Design one half of a split ring that locks a rubber suction cup onto its metal fitting. Volume is 8,000 a year.

Heights run up from the underside of the fitting's foot; depths run from the split plane through the axis.
- Fitting: foot 45.8 mm across, 0 to 1; spigot 43.4 mm; flange 50 mm across, its edge from 6.8 to 7.8, with 10° flanks; above it a disc 44.8 mm across, up to 10.6. A spanner needs the space above 10.6.
- Rubber collar: 55 mm outside, up to 4.3. It is 4 mm thick beside the foot and 6 mm just above 1.1, thinning to 4.5 mm at its top. The cup's shoulder lies at −0.7.
- Opposite half: meets this one at the split plane. Two M4 × 18 screws come through it, 63 mm apart at height 5, their heads seated 5.6 mm beyond the plane.
- Two ISO 10511 M4 lock nuts, 7 mm across flats, must stay put while the screws are out.

The cup pulls down with 226 N and, when closed, pushes up with an estimated 160 N. Expect oil and 0 to 70 °C. Stay within 41 mm of the axis.

At 8,000 a year a mould pays for itself, and PA6-GF30 is stiff enough for a small ring under screw load. The half is drawn along the screws with 0.6° of draft; its half-round grooves open toward the split, so they need no slides.

Beside the foot, a 52 mm jaw squeezes the collar from 4 to 3.1 mm. The 54 mm grip above shuts in the thicker bead, which would have to force its way through that gap, oily or not. A groove of 50.6 mm takes the flange, and the rib under it takes the upward push. Toward the split, jaw and grip open to 56 mm, so the half slides over the 55 mm collar without cutting it.

Raised pads meet the opposite half and set the squeeze; elsewhere a 1.1 mm gap stays open. The nuts seat 3.2 mm from the split in pockets 7.1 mm across flats. Three crush ribs, 0.25 mm high, hold each one. A round 8.3 mm mouth lets the nut's corners in.

The part in build123d (millimetres):

```python
"""Nut half. Its heights run up from its own underside, 0.6 mm below the underside of the fitting's foot; the split lies along x.

SHOULDER_Z, GROOVE_TOP, FOOT_Z and RING_Z are heights from the cup's lip, FLANGE_Z from the fitting's foot.
"""

import math
from build123d import *

HEIGHT = 50.3  # lip to port face
SHOULDER_Z = 32
COLLAR_D = 55
GROOVE_TOP = 33.8
FOOT_H = 1
FOOT_Z = GROOVE_TOP - 0.1 - FOOT_H
HEX_H = 7
FLANGE_D = 50  # runs all round in the ring's groove, so the ring shuts at any angle
FLANGE_T = 1  # at its edge
FLANGE_Z = 6.8
FLANK = 10  # degrees, on the flange and inside the ring: lead-in and draft
FLANK_SLOPE = math.tan(math.radians(FLANK))
EDGE = 0.3
RING_Z = SHOULDER_Z + 0.1
RING_H = HEIGHT - HEX_H - RING_Z
RING_D = 61.6
RING_BORE = 47.2
SKIRT_H = 5.1
SKIRT_R = 2
CROWN_D = 49.4  # where the slope would meet the top
CROWN_Z = RING_H - 0.1
CROWN_R = 6
HEEL_R = 1.4
EAR_SPAN = 75
EAR_R = 17
EAR_X = EAR_SPAN / 2 - EAR_R
EAR_TOP_R = 6
EAR_BLEND_R = 5
SPLIT = 1.1
SPLIT_R = 0.5
JAW_D = 52
JAW_H = 1.7
JAW_LEAD = 0.6
GRIP_D = COLLAR_D - 1  # with the spigot it squeezes the bead from 6 to 5.3
GRIP_Z = 2.5
GRIP_TOP = 5.3  # leaves room over the collar for the displaced rubber
TRAP_D = FLANGE_D + 0.6  # the groove for the flange; the rib under it takes the push of the closed bellows
TRAP_Z = FOOT_Z + FLANGE_Z + FLANGE_T / 2 - RING_Z
TRAP_H = FLANGE_T + 0.2  # at its bottom; 0.15 of play at each flank
FLARE_W = COLLAR_D + 1  # jaw and grip open toward the split and slide over the collar
FLARE_L = 7  # runs out inside the jaw
FLARE = 35  # degrees from the screws
ROOT_R = 0.5  # corners that the rubber meets
DRAFT = 0.6  # along the screws
SCREW_SPAN = 63
SCREW_Z = RING_H / 2
SCREWS = [(-SCREW_SPAN / 2, SCREW_Z), (SCREW_SPAN / 2, SCREW_Z)]
SCREW_HOLE_D = 4.5  # ISO 273, medium
PAD_INSET = 1  # the halves meet on pads that follow the ears: they set the squeeze and take the screws' preload
PAD_X = 30  # well clear of the rubber that swells into the split
POCKET_R = 0.15
NUT_SEAT = 3.2
NUT_POCKET_AF = 7.1  # for an ISO 10511 M4 nut
CRUSH_RIB_R = 0.5
CRUSH_RIB_H = 0.25  # three ribs keep the nut in its pocket while the screw is out
NUT_MOUTH = 7  # where the hexagon opens into a round mouth
NUT_MOUTH_D = 8.3  # passes the nut's corners
NUT_H = 3.2


def corners(sketch, *points):
    """The sketch's vertices at these points."""
    return [sketch.vertices().sort_by_distance((*p, 0))[0] for p in points]


def leaning(x=0):
    """An upright plane along the split that leans by the draft: flat tops turned about its upright fall away from the split."""
    return Plane.XZ.shift_origin((x, 0, 0)).rotated((-DRAFT, 0, 0))


def upright(plane):
    return Axis(plane.origin, plane.y_dir)


def outside_bore(edge):
    return math.hypot((edge @ 0.5).X, (edge @ 0.5).Y) > RING_BORE / 2 + 0.01


def clamp_room():
    """The ring's inside, from below: the jaw under the collar's bead, the grip on the bead, the rib, the groove for the flange."""
    bore = RING_BORE / 2
    rib_z = GRIP_TOP + (GRIP_D / 2 - bore) * FLANK_SLOPE
    mouth = TRAP_H / 2 + (TRAP_D / 2 - bore) * FLANK_SLOPE
    jaw = [(JAW_D / 2, JAW_LEAD), (JAW_D / 2, JAW_H)]
    grip = [(GRIP_D / 2, GRIP_Z), (GRIP_D / 2, GRIP_TOP)]
    trap = [(bore, rib_z), (bore, TRAP_Z - mouth), (TRAP_D / 2, TRAP_Z - TRAP_H / 2), (TRAP_D / 2, TRAP_Z + TRAP_H / 2), (bore, TRAP_Z + mouth)]
    with BuildPart() as room:
        # A flare at each split, under the cone of the rib
        with BuildSketch(Plane.XY.offset(-RING_H)):
            with Locations((0, SPLIT / 2)):
                Trapezoid(FLARE_W, FLARE_L, 90 - FLARE, align=(Align.CENTER, Align.MIN))
            Rectangle(FLARE_W, SPLIT)
        extrude(amount=2 * RING_H)
        with BuildSketch(Plane.XZ):
            Polygon((0, -RING_H), (RING_D / 2, -RING_H), (RING_D / 2, rib_z - (RING_D / 2 - bore) * FLANK_SLOPE), (bore, rib_z), (0, rib_z), align=None)
        revolve(axis=Axis.Z, mode=Mode.INTERSECT)
        with BuildSketch(Plane.XZ) as section:
            Polygon((0, -RING_H), (JAW_D / 2 + JAW_LEAD, -RING_H), (JAW_D / 2 + JAW_LEAD, 0), *jaw, *grip, *trap,
                    (bore, 2 * RING_H), (0, 2 * RING_H), align=None)
            fillet(corners(section, *jaw, *grip), ROOT_R)
            fillet(corners(section, *trap), EDGE)
        revolve(axis=Axis.Z)
    return room.part


def clamp_half():
    """Half the ring with its two ears, on the +y side of the split."""
    below = -2 * HEEL_R
    room = clamp_room()
    with BuildPart() as half:
        # Ears: round pads with a rounded edge on top
        with BuildSketch(leaning(EAR_X)) as ear:
            Polygon((0, below), (EAR_R, below), (EAR_R, RING_H), (0, RING_H), align=None)
            fillet(corners(ear, (EAR_R, RING_H)), EAR_TOP_R)
        revolve(axis=upright(leaning(EAR_X)), revolution_arc=180)
        mirror(about=Plane.YZ)
        # Ring: skirt, slope and crown
        with BuildSketch(Plane.XZ) as ring:
            Polygon((0, below), (RING_D / 2, below), (RING_D / 2, SKIRT_H), (CROWN_D / 2, CROWN_Z), (0, CROWN_Z), align=None)
            fillet(corners(ring, (RING_D / 2, SKIRT_H)), SKIRT_R)
            fillet(corners(ring, (CROWN_D / 2, CROWN_Z)), CROWN_R)
            Rectangle(RING_BORE, 4 * RING_H, mode=Mode.SUBTRACT)
        revolve(axis=Axis.Z, revolution_arc=180)
        Cylinder(RING_BORE / 2, 4 * RING_H, rotation=(0, 0, -90), mode=Mode.SUBTRACT)
        split(bisect_by=Plane.XZ.offset(-SPLIT / 2), keep=Keep.BOTTOM)
        # The ring swells into the ears
        valleys = [e for e in half.edges().filter_by(GeomType.BSPLINE) if outside_bore(e) and (e @ 0.5).Y > EAR_R / 2]
        fillet(valleys, EAR_BLEND_R)
        # Drafted underside with a rounded heel
        split(bisect_by=Plane.XY.rotated((DRAFT, 0, 0)))
        fillet([e for e in half.faces().sort_by(Axis.Z)[0].edges() if outside_bore(e) and (e @ 0.5).Y > SPLIT], HEEL_R)
        # Rounded edges of the split
        fillet([e for e in half.edges().group_by(Axis.Y)[0] if outside_bore(e)], SPLIT_R)
        # Inside, stop pads and screw holes
        add(room, mode=Mode.SUBTRACT)
        with BuildSketch(Plane.XZ) as pads:
            tip, top = EAR_SPAN / 2 - PAD_INSET, RING_H - PAD_INSET
            Polygon((PAD_X, PAD_INSET), (tip, PAD_INSET), (tip, top), (PAD_X, top), align=None)
            fillet(corners(pads, (tip, top)), EAR_TOP_R - PAD_INSET)
            fillet(corners(pads, (PAD_X, PAD_INSET), (tip, PAD_INSET), (PAD_X, top)), SPLIT_R)
            mirror(about=Plane.YZ)
        extrude(amount=-SPLIT / 2)
        with BuildSketch(Plane.XZ):
            with Locations(SCREWS):
                Circle(SCREW_HOLE_D / 2)
        extrude(amount=-EAR_R, mode=Mode.SUBTRACT)
    return half.part


blank = clamp_half()
with BuildPart() as half:
    add(blank)
    with BuildSketch(Plane.XZ.offset(-NUT_MOUTH)):
        with Locations(SCREWS):
            Circle(NUT_MOUTH_D / 2)
    extrude(amount=EAR_R, dir=(0, 1, 0), taper=-DRAFT, mode=Mode.SUBTRACT)
    fillet(half.edges(Select.NEW).filter_by(GeomType.BSPLINE), POCKET_R)
    with BuildSketch(Plane.XZ.offset(-NUT_SEAT)):
        with Locations(SCREWS):
            RegularPolygon(NUT_POCKET_AF / 2, 6, major_radius=False, rotation=30)
    extrude(amount=NUT_MOUTH - NUT_SEAT, dir=(0, 1, 0), taper=-DRAFT, mode=Mode.SUBTRACT)
    with BuildSketch(Plane.XZ.offset(-NUT_SEAT)):
        with Locations(SCREWS):
            with PolarLocations(NUT_POCKET_AF / 2 - CRUSH_RIB_H + CRUSH_RIB_R, 3):
                Circle(CRUSH_RIB_R)
    extrude(amount=NUT_H, dir=(0, 1, 0), taper=DRAFT)

result = half.part
```
